On the side of a servo motor, the power cable's cores enter the housing through a window. Enclose that place to IP65.

Datum: a point on the housing's flat side, x across, y toward the motor's front, z outward. M2 threads go right through the housing's wall at x ±13, y −8 and 4. A plate 26.4 × 16.4 × 1.2, cut away round the screws, lines the window and centres this part; a 1.04 mm rubber cord lies round it. An earth tag stands 6.5 high at (−7.2, 2.4). The 6.8 mm cable leaves toward +y at z 6, in a rubber bush with an 8.6 neck, 2.2 long. The ring crimped on it inside is 9 across.

The housing ends at y −11, and nothing may stand higher than z 20. A second cable comes from behind and crosses over the top. The mould may have one side core. 100,000 a year.

I make a moulded box in glass-filled, flame-retardant PBT, 31 × 21 and 12.5 high. It encloses the live phase cores without adding a metal part to earth.

The walls are 2.2, to match the bush's neck, and the roof is 1.7. The bush's hole is 8.4, so it squeezes the neck. It faces +y and takes the mould's one side core; everything else draws straight.

Round the inside of the rim runs a rebate 0.8 deep. With the window's plate as its inner wall it becomes the seal's groove, and the 1.04 cord is squeezed by 23%.

The four screws stand in pockets with seats at z 7.3, so M2 × 10 screws reach 2.7 mm into the housing and their heads stay below the top. They stand outside the seal, so thread-locker must close their threads against water. Blind cores beside the two front screws thin the plastic there. The rear of the roof slopes down by 3.5 over 7 mm, which gives the second cable an easier path across.

The part in build123d (millimetres):

```python
"""Power cover."""

from build123d import *

M2_HOLE = 2.2
MOULD_DRAFT = 0.6
COVER = (31, 21, 12.5)
COVER_R = 1.5
COVER_SLOPE, COVER_BEVEL, COVER_SEAT_H, COVER_POCKET_R = (7, 3.5), (3.5, 2.5), 7.3, 2.4
COVER_SCREW_X, COVER_SCREW_Y = 13, (-8, 4)
COVER_EDGE, DIMPLE, DIMPLE_Y, PIP_D = 0.6, (2.4, 0.4), 5.8, 1.1
POWER_LEAD_H = 6
COVER_WALL, COVER_ROOF, COVER_REBATE, BUSH_HOLE = 2.2, 1.7, (1.2, 0.8), 8.4
COVER_SCREWS = [(side * COVER_SCREW_X, y) for y in COVER_SCREW_Y for side in (-1, 1)]


def drafted(sketch, z0, z1, angle):
    """The sketch at height z0, extruded to z1 and narrowing by the draft angle."""
    base, prisms = Plane((0, 0, z0), z_dir=(0, 0, z1 - z0)), []
    for face in sketch.faces():
        with BuildPart() as prism:
            extrude(face.moved(Location(base.origin)), abs(z1 - z0), dir=base.z_dir)
            draft(prism.faces().filter_by(Plane.XY, reverse=True), base, angle)
        prisms.append(prism.solid())
    return prisms


def circles(places, d):
    with BuildSketch() as sketch:
        with Locations(*places):
            Circle(d / 2)
    return sketch.sketch


def rounded(width, height, radius, at=(0, 0)):
    with BuildSketch() as sketch:
        with Locations(at):
            RectangleRounded(width, height, radius)
    return sketch.sketch


def sharp_corners(sketch):
    """The vertices at which an outline is not tangent."""
    def ways(vertex):
        return [edge % t for edge in sketch.edges() for t in (0, 1) if (edge @ t - Vector(vertex)).length < 1e-4]
    return [v for v in sketch.vertices() if abs(ways(v)[0].dot(ways(v)[1])) < 0.99]


def cover_room(grow=0.0):
    boss_r, corner = COVER_POCKET_R + 0.9 - grow, COVER[1]
    with BuildSketch() as room:
        Rectangle(COVER[0] - 2 * (COVER_WALL - grow), COVER[1] - 2 * (COVER_WALL - grow))
        with Locations(*[(x + (corner / 2 - boss_r) * x / abs(x), y + (corner / 2 - boss_r) * y / abs(y)) for x, y in COVER_SCREWS]):
            RectangleRounded(corner, corner, boss_r, mode=Mode.SUBTRACT)
        fillet(sharp_corners(room), 0.25 + grow)
    return room.sketch


def cover_roof(drop=0.0):
    """What lies under the cover's top, with its slope at the rear and its bevels at the sides."""
    x, y, top = COVER[0] / 2, COVER[1] / 2, COVER[2] - drop
    with BuildPart() as roof:
        with BuildSketch(Plane.YZ):
            Polygon((-y, -1), (y, -1), (y, top - COVER_EDGE), (y - COVER_EDGE, top), (COVER_SLOPE[0] - y, top), (-y, top - COVER_SLOPE[1]), align=None)
        extrude(amount=x, both=True)
        with BuildSketch(Plane.XZ):
            Polygon((-x, -1), (x, -1), (x, top - COVER_BEVEL[1]), (x - COVER_BEVEL[0], top), (COVER_BEVEL[0] - x, top), (-x, top - COVER_BEVEL[1]), align=None)
        extrude(amount=y, both=True, mode=Mode.INTERSECT)
    return roof.part


BUSH_PLANE = Plane((0, COVER[1] / 2 - 0.1, POWER_LEAD_H), x_dir=(1, 0, 0), z_dir=(0, 1, 0))


def bush_hole():
    return BUSH_PLANE * drafted(circles([(0, 0)], BUSH_HOLE), 1, -COVER_WALL - 1, 1)[0]


rear_y, front_y = COVER_SCREW_Y
with BuildPart() as room:
    add(drafted(cover_room(), 0, COVER[2], MOULD_DRAFT))
    add(cover_roof(COVER_ROOF), mode=Mode.INTERSECT)
with BuildPart() as cover:
    add(drafted(rounded(COVER[0], COVER[1], COVER_R), 0, COVER[2] + 1, 1))
    add(cover_roof(), mode=Mode.INTERSECT)
    with BuildSketch(mode=Mode.PRIVATE) as pockets:
        for side in (-1, 1):
            with Locations((side * (COVER_SCREW_X + COVER_POCKET_R), front_y)):
                SlotOverall(4 * COVER_POCKET_R, 2 * COVER_POCKET_R)
            with Locations((side * (COVER_SCREW_X + COVER_POCKET_R), rear_y - COVER_POCKET_R)):
                RectangleRounded(4 * COVER_POCKET_R, 4 * COVER_POCKET_R, COVER_POCKET_R)
    add(drafted(pockets.sketch, COVER[2], COVER_SEAT_H, 2), mode=Mode.SUBTRACT)
    add(room.part, mode=Mode.SUBTRACT)
    extrude(cover_room(COVER_REBATE[0]), COVER_REBATE[1], dir=(0, 0, 1), mode=Mode.SUBTRACT)
    add(drafted(circles(COVER_SCREWS, M2_HOLE + 0.15), 0, COVER_SEAT_H, MOULD_DRAFT), mode=Mode.SUBTRACT)
    add(drafted(circles([(x, y + 4) for x, y in COVER_SCREWS[2:]], 2.2), 0, COVER_SEAT_H - 1, MOULD_DRAFT), mode=Mode.SUBTRACT)  # cored
    add(bush_hole(), mode=Mode.SUBTRACT)
    add(drafted(circles([(0, DIMPLE_Y)], DIMPLE[0]), COVER[2], COVER[2] - DIMPLE[1], 20), mode=Mode.SUBTRACT)
    add(drafted(circles([(0, DIMPLE_Y)], PIP_D), COVER[2] - DIMPLE[1], COVER[2] - 0.1, 20))

result = cover.part
```
